- Closes the underside of a drone's motor pod and carries the motor's speed controller.
- Datum: pod centre, x along the arm.
- The plastic pod has a 76 mm opening in a recess 84.6 mm across and 1.5 deep. M3 inserts lie at radius 37.5 on the diagonals.
- The controller is 56 × 30 × 16 mm, long side along x, with M3 threads in its base at x = ±22.
- It gives off about 10 W in hover with full payload, in air up to 40 °C and in the rotor's downwash.
- Rain falls in through the open motor above and must run out.
- A mechanic takes the cover off from below with a hex key, controller attached, to reach the plugs.
- Six per aircraft, 720 a year.

Ten watts have to leave through this plate, so it is metal and the controller is screwed flat against it. Some 51 cm² of outer face, at an assumed 50 W/m²K in the downwash, gives a rise of about 40 K. At 40 °C the plate would reach some 80 °C, which a hot-day test must confirm.

A flat disc of 5052-H32, laser-cut and anodised, does the job. At 84 mm across and 1.5 thick it fills the pod's recess flush, with 0.3 mm all round.

Four slots, 26 × 4 mm, lie in pairs at y = ±21 and ±29. The controller ends at y = ±15, so they stay open beside it, let rain out and let air through.

All six screw holes are 3.4 mm: four on the diagonals for the pod and two at x = ±22 for the controller. The four outer screws free cover and controller together.

The part in OpenSCAD (millimetres):

```openscad
// Pod cover.

$fn = 96;

cover_t = 1.5;  // the cover comes off downward with the speed controller
cover_d = 84;
cover_screw_r = 37.5;
vent = [26, 4];
vent_y = [21, 29];
esc_screw_x = 22;
m3_clear = 3.4;

// Four places on the diagonals.
function cross_places(radius) =
    [for (k = [0:3]) radius * [cos(45 + 90 * k), sin(45 + 90 * k)]];

cover_screws = cross_places(cover_screw_r);
esc_screws = [for (side = [1, -1]) [side * esc_screw_x, 0]];

module slot(size) {
    hull()
        for (side = [1, -1])
            translate([side * (size.x - size.y) / 2, 0])
                circle(d = size.y);
}

module cover() {
    linear_extrude(cover_t)
        difference() {
            circle(d = cover_d, $fn = 192);
            for (y = vent_y, side = [1, -1])
                translate([0, side * y])
                    slot(vent);
            for (place = concat(cover_screws, esc_screws))
                translate(place)
                    circle(d = m3_clear);
        }
}

cover();
```
